- This part closes a small camera bracket from below and holds the servo that tilts the camera.
- Datum: middle of the tilt axis; x along it, y forward, z up, mm.
- Upper half: meets at z 0. Three bosses, 3.4 across at the tip, reach down to z −0.8 at (±14, 6.2) and (0, −12.9). They take 1.7 × 5 screws with heads 3.2 across and 1.4 high, and must line the halves up.
- Camera head: 18 wide, its back sweeping a radius of 9. Trunnions 6 across, borne at x ±9 to ±11.
- A lug on the left trunnion, x −13.4 to −11.2 and 2 thick, points backwards to y −5 when the camera is level. The tilt must end there.
- Servo: x 11.5 to 22.7, y −10.4 to 3.1, z ±3.1, held down from above at y −2.5. Peak torque 20 mN m, about x.
- The bracket hangs on soft mounts, so every gram counts.
- 60,000 a year.

The servo pushes back on whatever holds it: 20 mN m between the hold above and the nearer rib below, 3.1 mm apart, is about 6.5 N. An ABS moulding with 1.1 mm walls carries that easily and stays light.

Two ribs under the servo set its height at z −3.1, and two more stand 0.1 mm from its front and back, so it drops in without screws and can't shift fore and aft.

The floor is at z −6, just deep enough for the servo and its ribs. The plan is a U that clears the camera by 0.4 mm at the sides. The split through the tilt axis leaves half of each trunnion bearing here, open to the mould.

At each screw a chamfered socket, 0.8 mm deep, centres the boss from above. Below it 1.1 mm of plastic is clamped, which leaves 3.9 mm of the screw in the boss, and the head sits in a well inside the outline. A rib just under the lug, with 0.25 mm of play, stops the camera at level.

The model, in CadQuery:

```python
"""Bracket bottom."""

import math
import cadquery as cq

WALL = 1.1
RIB = 1.0
DRAFT = 1.0
BOSS_D = 3.4
CLEAR_D = 2.0
HEAD_ROOM_D = 3.5
TRUNNION_D = 6
SPIGOT = 0.8
LUG_X, LUG_T, STOP_T = (-13.4, -11.2), 2.0, 1.8
SERVO_X, SERVO_Y, SERVO_H = (11.5, 22.7), (-10.4, 3.1), 6.2
BRACKET = [(24.2, -16.2, 3), (24.2, 9.5, 4), (9.4, 9.5, 1.5), (9.4, -9.6, 1)]
BRACKET_LOW = -6
BRACKET_SCREWS = [(14, 6.2), (-14, 6.2), (0, -12.9)]


def slope(degrees):
    return math.tan(math.radians(degrees))


def both(half):
    """A whole outline from its right half."""
    return [*half, *((-x, y, r) for x, y, r in reversed(half) if x)]


def outline(corners, inset=0.0, z=0.0):
    """The wire through anticlockwise corners, with their radii, moved inward by inset."""
    points, runs = [cq.Vector(x, y, z) for x, y, _ in corners], []
    for k, (p, (_, _, radius)) in enumerate(zip(points, corners)):
        a, b = (p - points[k - 1]).normalized(), (points[(k + 1) % len(points)] - p).normalized()
        turn = math.atan2(a.cross(b).z, a.dot(b))
        p = p + cq.Vector(-a.y - b.y, a.x + b.x, 0) * (inset / (1 + a.dot(b)))
        r = max(radius - inset * math.copysign(1, turn), 0.2)
        reach = r * math.tan(abs(turn) / 2)
        middle = p + (b - a).normalized() * (r / math.cos(turn / 2) - r)
        runs.append((p - a * reach, middle, p + b * reach))
    edges = []
    for run, following in zip(runs, runs[1:] + runs[:1]):
        edges.append(cq.Edge.makeThreePointArc(*run))
        edges.append(cq.Edge.makeLine(run[-1], following[0]))
    return cq.Wire.assembleEdges(edges)


def peg(at, d, z0, z1, draft=DRAFT):
    """A round boss or hole, d across at z0 and narrowing toward z1."""
    height = abs(z1 - z0)
    start, way = cq.Vector(at[0], at[1], z0), cq.Vector(0, 0, math.copysign(1, z1 - z0))
    if not draft:
        return cq.Solid.makeCylinder(d / 2, height, start, way)
    return cq.Solid.makeCone(d / 2, d / 2 - height * slope(draft), height, start, way)


def rib(x0, x1, y0, y1, tip, root):
    """A rib that has the given sizes at its tip and widens toward its root."""
    grow = 2 * abs(root - tip) * slope(0.6)
    return (
        cq.Workplane("XY", origin=((x0 + x1) / 2, (y0 + y1) / 2, tip))
        .rect(x1 - x0, y1 - y0)
        .workplane(offset=root - tip)
        .rect(x1 - x0 + grow, y1 - y0 + grow)
        .loft(ruled=True)
    )


def bracket_form(wall):
    levels = [
        (wall, wall),
        (BRACKET_LOW + 1 + 0.4 * wall, wall + 0.15),
        (BRACKET_LOW + wall, 0.75 * wall + 0.6),
    ]
    wires = [outline(both(BRACKET), inset, z) for z, inset in levels]
    return cq.Workplane(obj=cq.Solid.makeLoft(wires, True))


root = BRACKET_LOW + WALL / 2

cavity = bracket_form(WALL)
for at in BRACKET_SCREWS:
    cavity = cavity.cut(peg(at, HEAD_ROOM_D + 2 * RIB, 2, BRACKET_LOW, -DRAFT))

half = bracket_form(0).cut(cavity)
for x in (9, -11):
    half = half.cut(cq.Workplane("YZ", origin=(x, 0, 0)).circle(TRUNNION_D / 2 + 0.12).extrude(2))

for at in BRACKET_SCREWS:  # screw well, clearance hole, and a chamfered seat for the boss of the upper half
    half = (
        half.cut(peg(at, HEAD_ROOM_D, -SPIGOT - WALL, BRACKET_LOW - 1, -DRAFT))
        .cut(peg(at, CLEAR_D, -3, 1, 0))
        .cut(peg(at, BOSS_D + 0.1, -SPIGOT, 1, -DRAFT))
        .cut(peg(at, BOSS_D, -0.35, 0.1, -30))
    )

# the servo's cradle
for y in (SERVO_Y[0] + 2, SERVO_Y[1] - 3):
    half = half.union(rib(SERVO_X[0] + 1, SERVO_X[1] - 1, y, y + RIB, -SERVO_H / 2, root))
for y in (SERVO_Y[0] - 0.1 - RIB, SERVO_Y[1] + 0.1):
    half = half.union(rib(18, SERVO_X[1] - 1, y, y + RIB, 0, root))
half = half.union(rib(LUG_X[0], -10, -5.3, -5.3 + STOP_T, -LUG_T / 2 - 0.25, root + 0.5))  # stop, camera level

result = half
```
